Needed: 400 a year of the piece that joins a leg pad to its hinge pin on a walking exoskeleton. From the axis of the pin, which is steel and 19.94 mm in diameter, the pad's back rests on a face 28 mm forward and is riveted 99 mm inward, towards the patient's leg, by two 5 mm rivets 24 mm apart along the pin; the pin is free for this piece from 26 to 76 mm from the middle of its bearing block, and the pad is centred at 51. When the drive peaks, the leg pushes the pad forward with 1,100 N, and the piece must not stay bent.

The pad's face runs inward, 28 mm ahead of the pin, so an L of flat strip fits: one leg welded along the pin, the other running inward behind the pad.

The push bends it hardest where the bend meets the welded leg, 86 mm from the rivets. A strip of 50 x 6 mm has 300 mm³ there, so 1,100 N x 86 mm gives 315 MPa. The bend's curve, 14 mm inside and 20 mm outside, raises that by 13% at its inner face, to 357 MPa, and the direct pull adds 4 MPa. That rules out ordinary S235, and S355 too, which the 361 MPa exceeds by 6. The piece must be cut from S420MC, which holds with a seventh in hand at a load that comes only at the drive's peak. The width uses all the free pin, which also gives the longest weld.

The welded leg is flat for 30 mm and lies under the pin. An inside radius of 14 mm then carries the other leg to the pad's face at 28 mm. That leg is 83 mm long and ends 14 mm past the 5.1 mm rivet holes. It is laser cut, folded once, welded to the pin and coated with it, the pin's running length masked.

The model, in build123d:

```python
"""Gate arm.

x is forward, y along the pin and z inward. The origin is the middle of the welded leg's face on the pin, whose axis lies at x = 1, z = -9.97.
GATE_FACE counts forward from 64 mm behind the pin's axis; GATE_Z and GATE_PAD_Z count outward from 9 mm inward of it.
"""

import math
from typing import NamedTuple
from build123d import *

class Strip(NamedTuple):
    """Sheet or webbing of one width, bent across. It runs along x, with its thickness toward +z."""
    thick: float
    wide: float
    legs: tuple  # straight lengths, with (angle, inner radius) between them; a positive angle bends toward +z
    base: int = 0  # the straight that lies flat, its middle on the origin
    corner: float = 0  # radius of the four corners


def tan(degrees):
    return math.tan(math.radians(degrees))


def both(*values):
    """Each value, and its twin on the other side."""
    return [side * v for v in values for side in (-1, 1)]


GATE_Z = 9
GATE_BORE = 20
GATE_PIN_D = GATE_BORE - 0.06
GATE_ARM = Strip(6, 50, (30, (90, 14), 83))
GATE_FACE, GATE_PAD_Z, GATE_RIVETS, RIVET_HOLE = 92, -90, both(12), 5.1
X = Vector(1, 0, 0)
UP = (Align.CENTER, Align.CENTER, Align.MIN)


def drill(places, way, d, depth, lead=0, point=False):
    """Holes that enter the part in hand at places and run along way; point leaves the drill's cone."""
    with Locations(*[Plane(origin=p, z_dir=way) for p in places]):
        Cylinder(d / 2, depth, align=UP, mode=Mode.SUBTRACT)
        if lead:
            Cone(d / 2 + lead, d / 2, lead, align=UP, mode=Mode.SUBTRACT)
        if point:
            with Locations((0, 0, depth)):
                Cone(d / 2, 0, d / 2 / tan(59), align=UP, mode=Mode.SUBTRACT)


def strip_step(strip, leg, share=1):
    """The move along one leg of a strip, or along a share of it."""
    if not isinstance(leg, tuple):
        return Pos(leg * share, 0, 0)
    angle, radius = leg
    centre = strip.thick + radius if angle > 0 else -radius
    return Pos(0, 0, centre) * Rot(0, -angle * share, 0) * Pos(0, 0, -centre)


def strip_frames(strip):
    """Where each leg of a strip starts, and where the last one ends."""
    frames = [Location()]
    for leg in strip.legs:
        frames.append(frames[-1] * strip_step(strip, leg))
    home = (frames[2 * strip.base] * strip_step(strip, strip.legs[2 * strip.base], 0.5)).inverse()
    return [home * frame for frame in frames]


def bent(strip):
    """The solid of a strip."""
    frames = strip_frames(strip)

    def spot(frame, z):
        p = (frame * Pos(0, 0, z)).position
        return p.X, p.Z

    with BuildPart() as piece:
        with BuildSketch(Plane.XZ):
            with BuildLine():
                for z in (0, strip.thick):
                    for leg, start, end in zip(strip.legs, frames, frames[1:]):
                        if isinstance(leg, tuple):
                            ThreePointArc(spot(start, z), spot(start * strip_step(strip, leg, 0.5), z), spot(end, z))
                        else:
                            Line(spot(start, z), spot(end, z))
                for end in (frames[0], frames[-1]):
                    Line(spot(end, 0), spot(end, strip.thick))
            make_face()
        extrude(amount=strip.wide / 2, both=True)
        if strip.corner:
            corners = [(end * Pos(0, y, strip.thick / 2)).position for end in (frames[0], frames[-1]) for y in both(strip.wide / 2)]
            fillet([e for e in piece.edges() if any((e.center() - c).length < 0.01 for c in corners)], strip.corner)
    return piece.part


GATE_ARM_Y = GATE_FACE - GATE_ARM.legs[1][1] - GATE_ARM.legs[0] / 2  # the middle of the leg that is welded to the pin
GATE_ARM_Z = GATE_Z - GATE_PIN_D / 2

with BuildPart() as arm:
    add(bent(GATE_ARM))
    drill([(GATE_FACE - GATE_ARM_Y, y, GATE_ARM_Z - GATE_PAD_Z) for y in GATE_RIVETS], X, RIVET_HOLE, GATE_ARM.thick)

result = arm.part
```
